A belt runs between two axles at fixed centres and cannot be stretched over a flange. Its pulley therefore opens at mid-width, and this part is one half. Any two must fit together.

Interfaces:
- HTD 5M belt, 9 mm wide, on 24 teeth that line up across the joint
- two halves together are 12 mm wide
- on the centre axle, which drives two belts, a toothed ring 8.65 mm wide lies between the halves; each of its faces has the same collars and sockets as a half
- 6 mm axle
- one half sits on a hub: 24 mm face, boss 7.95 mm across and 1.6 mm high, four #6-32 threads on a 16 mm circle. Two #6 screws pass through both halves into opposite threads.
- the other half receives the end of a spacer up to 8 mm across, 1.8 mm deep

The joint must pass 4.8 N m when the drive stalls. Quantity: 9,600 a year.

At 9,600 a year a mould pays, and it forms the pulley's teeth at no extra cost. PA6 is tough and wears well against a belt.

One shape has to serve both sides, so the joint face carries two collars and two sockets at alternate screw holes. Turned face to face, two halves interlock and their teeth line up. The four collars, 5.8 mm across with a 3.8 mm screw hole, sit 8 mm from the axis. At 4.8 N m each takes 150 N, about 10 MPa in shear. Sockets are 0.15 mm wider, and deeper than the collars are high, so the faces close first.

A counterbore 8.15 mm across and 1.8 mm deep accepts either the hub's boss or the spacer.

Each half is 6 mm wide with a 1 mm flange of 43 mm diameter, so the belt has 10 mm to run in. Pockets leave a 2 mm web and about 1.6 mm under the grooves. That keeps the walls even, and they have 1° of draft.

The model, in CadQuery:

```python
"""Pulley half. Flange at z = 0. Two dogs and two sockets in the joint face line up the teeth of a like half, and drive it."""

import cadquery as cq
from math import cos, hypot, pi, radians, sin, tan

LEAD_IN = 0.3
BOSS_L = 1.6
HUB_CIRCLE = 16  # the standard hub pattern: four #6-32 threads
SET_ANGLE = 45  # from +x to the first thread
PITCH = 5
PULLEY_TEETH = 24
PITCH_R = PITCH * PULLEY_TEETH / (2 * pi)
PULLEY_R = PITCH_R - 0.57
TOOTH_R = 1.5
TOOTH_H = 2.06
GROOVE_R, GROOVE_EDGE_R = 1.7, 0.4
HALF_W, RIM_FLANGE_D, RIM_FLANGE = 6, 43, 1
PULLEY_BORE, PILOT_D, PILOT_DEPTH = 6.2, 8.15, BOSS_L + 0.2
PULLEY_WEB, PULLEY_RIM_R, PULLEY_TUBE_D, PULLEY_BOSS_D = 2, 14.6, 11.2, 8.2
DOG_D, DOG_H, DOG_PLAY = 5.8, 1.6, 0.15  # collars round the screws carry the torque across each joint of a pulley
DOG_HOLE_DEPTH, SCREW_HOLE = 2, 3.8
DRAFT = 1
ROOT_R = 0.4


def polar(radius, angle):
    return radius * cos(radians(angle)), radius * sin(radians(angle))


HUB_THREADS = [polar(HUB_CIRCLE / 2, SET_ANGLE + 90 * k) for k in range(4)]


def pulley_section(width):
    """24 HTD grooves, with a tooth on each axis."""
    return (
        cq.Workplane("XY")
        .circle(PULLEY_R)
        .extrude(width)
        .polarArray(PULLEY_R - TOOTH_H + TOOTH_R + GROOVE_R, 180 / PULLEY_TEETH, 360, PULLEY_TEETH)
        .slot2D(4 * GROOVE_R, 2 * GROOVE_R)
        .cutBlind(width)
        .edges("|Z")
        .filter(lambda e: hypot(e.Center().x, e.Center().y) > PULLEY_R - 0.01 and abs(e.Center().y) > 0.01)
        .fillet(GROOVE_EDGE_R)
    )


def drafted(diameter, height):
    """Radii at the root and at the tip of a moulded boss or pin."""
    return diameter / 2 + height * tan(radians(DRAFT)), diameter / 2


def pulley_face(depth):
    """What is hollow in a pulley's joint face, which lies at z = 0 and looks up: pockets between rim and bosses, and two sockets."""
    floor = cq.Vector(0, 0, -depth)
    pockets = cq.Workplane(obj=cq.Solid.makeCone(*drafted(2 * PULLEY_RIM_R, depth)[::-1], depth, floor))
    pockets = pockets.cut(cq.Workplane(obj=cq.Solid.makeCone(*drafted(PULLEY_TUBE_D, depth), depth, floor)))
    for x, y in HUB_THREADS:
        boss = cq.Solid.makeCone(*drafted(PULLEY_BOSS_D, depth), depth, cq.Vector(x, y, -depth))
        pockets = pockets.cut(cq.Workplane(obj=boss))
    pockets = pockets.faces("<Z").edges().fillet(ROOT_R)
    sockets = (
        cq.Workplane("XY")
        .pushPoints(HUB_THREADS[1::2])
        .circle((DOG_D + DOG_PLAY) / 2)
        .extrude(-DOG_HOLE_DEPTH)
    )
    return pockets.union(sockets)


pockets = pulley_face(HALF_W - PULLEY_WEB).translate((0, 0, HALF_W))
collars = (
    cq.Workplane("XY", origin=(0, 0, HALF_W))
    .pushPoints(HUB_THREADS[::2])
    .circle(DOG_D / 2)
    .extrude(DOG_H)
    .faces(">Z")
    .edges()
    .chamfer(LEAD_IN)
)

half = (
    cq.Workplane("XY")
    .circle(RIM_FLANGE_D / 2)
    .extrude(RIM_FLANGE)
    .union(pulley_section(HALF_W))
    .cut(pockets)
    .union(collars)
)
half = (
    half.faces("<Z")
    .workplane(origin=(0, 0, 0))
    .cboreHole(PULLEY_BORE, PILOT_D, PILOT_DEPTH)
    .faces("<Z")
    .edges(cq.selectors.RadiusNthSelector(0))
    .chamfer(LEAD_IN)
)
half = half.faces("<Z").workplane(origin=(0, 0, 0)).pushPoints(HUB_THREADS).hole(SCREW_HOLE)

result = half
```
